- The striking face for a shock absorber's rod, adjustable so that light loads get a shorter damping stroke.
- Datum: a steel web with an 8 mm hole, through which the rod's 6 mm button strikes. Distances run outward.
- Cover: a 10 mm bore from the web out to 8.0 mm, then an M8 x 1 thread to 22.0 mm.
- Lock nut: M8 x 1, from 22.0 to 26.0 mm.
- A cap's inner top lies at 29.7 mm.
- Travel: 2.5 mm outward from the web, set with a hand key from outside.
- Loads: about 730 N of braking force, plus 8 bar behind the piece.
- Must be airtight, and must not blow out if the nut is left loose.
- Annual number: 3,000.

Air pushes this screw outward, so its head is on the inside. At 9.95 mm it can't pass the M8 thread. The head is 5.5 mm long, so it meets the shoulder at 8.0 mm after exactly 2.5 mm of travel. The web stops it the other way, and neither limit needs another part.

The head has room for an O-ring groove, which seals ahead of the thread. Behind it a 6.7 mm relief is the smallest solid section. There 730 N plus 63 N of air makes 793/35.3 = 22 MPa.

At 26.7 mm long it shows 0.7 mm beyond the nut when screwed in, and stays under the cap when backed out. A 4 mm hexagon socket in the end takes the key. I turn it from 303 bar, because its end can get damp under the cap, and broach the socket.

The part in build123d (millimetres):

```python
"""Stroke adjuster. Its head is larger than its thread, so that air can't blow it out."""

import math
from build123d import *

HOLE_CHAMFER = 0.3
PLAY = 0.05
KEY_PLAY = 0.04
GLAND_W = {1: 1.3, 1.5: 2}  # cord: groove width
SQUEEZED = 0.8  # gland depth over cord
FINE_PITCH, RELIEF_W = 1, 2
ADJUSTER_THREAD, ADJUSTER_HEAD_D, ADJUSTER_HEAD_L, ADJUSTER_L = 8, 10, 5.5, 26.7  # M8 x 1
ADJUSTER_GLAND_Z, ADJUSTER_RELIEF_D, ADJUSTER_SOCKET, ADJUSTER_SOCKET_DEPTH = 3.5, 6.7, 4, 4


def gland_root(bore, cord):
    return bore - 2 * SQUEEZED * cord


def taper_length(large_d, small_d, angle):
    return (large_d - small_d) / 2 / math.tan(math.radians(angle))


def half_section(outline):
    """The half section of a round piece, from corners (diameter, z)."""
    with BuildSketch(Plane.XZ) as section:
        Polygon(*[(d / 2, z) for d, z in outline], align=None)
    return section.sketch


def groove(d, root_d, z, width):
    """The half section of a groove that starts at z."""
    return half_section([(root_d, z), (d, z), (d, z + width), (root_d, z + width)])


def gland(bore, cord, z):
    """The half section of an outside O-ring groove about z."""
    return groove(bore, gland_root(bore, cord), z - GLAND_W[cord] / 2, GLAND_W[cord])


def bore_tool(steps, chamfer=0.0, point=0, lead=45):
    """A stepped hole down from z = 0: steps (diameter, depth), a mouth chamfered at the angle lead, and a drill's point of that angle."""
    outline, z = [(0, 0)], 0
    for d, depth in steps:
        outline += [(d + 2 * chamfer, 0), (d, -taper_length(d + 2 * chamfer, d, lead))] if chamfer and z == 0 else [(d, -z)]
        outline.append((d, -depth))
        z = depth
    outline.append((0, -z - (steps[-1][0] / 2 / math.tan(math.radians(point / 2)) if point else 0)))
    with BuildPart() as tool:
        revolve(half_section(outline), Axis.Z)
    return tool.part


def adjuster_outline():
    head = ADJUSTER_HEAD_D - PLAY
    return [(head - 2 * HOLE_CHAMFER, 0), (head, HOLE_CHAMFER), (head, ADJUSTER_HEAD_L - HOLE_CHAMFER), (head - 2 * HOLE_CHAMFER, ADJUSTER_HEAD_L),
            (ADJUSTER_THREAD, ADJUSTER_HEAD_L), (ADJUSTER_THREAD, ADJUSTER_L - 0.7 * FINE_PITCH), (ADJUSTER_THREAD - 1.4 * FINE_PITCH, ADJUSTER_L)]


body, seal_groove = half_section([(0, 0), *adjuster_outline(), (0, ADJUSTER_L)]), gland(ADJUSTER_HEAD_D, 1.5, ADJUSTER_GLAND_Z)
relief = groove(ADJUSTER_HEAD_D, ADJUSTER_RELIEF_D, ADJUSTER_HEAD_L, RELIEF_W)
pilot = bore_tool([(ADJUSTER_SOCKET, ADJUSTER_SOCKET_DEPTH + 1)], point=140)
with BuildPart() as adjuster:
    revolve(body, Axis.Z)
    revolve(seal_groove, Axis.Z, mode=Mode.SUBTRACT)
    revolve(relief, Axis.Z, mode=Mode.SUBTRACT)
    with Locations((0, 0, ADJUSTER_L)):
        add(pilot, mode=Mode.SUBTRACT)
    with BuildSketch(Plane.XY.offset(ADJUSTER_L)):
        RegularPolygon((ADJUSTER_SOCKET + KEY_PLAY) / 2, 6, major_radius=False)
    extrude(amount=-ADJUSTER_SOCKET_DEPTH, mode=Mode.SUBTRACT)

result = adjuster.part
```
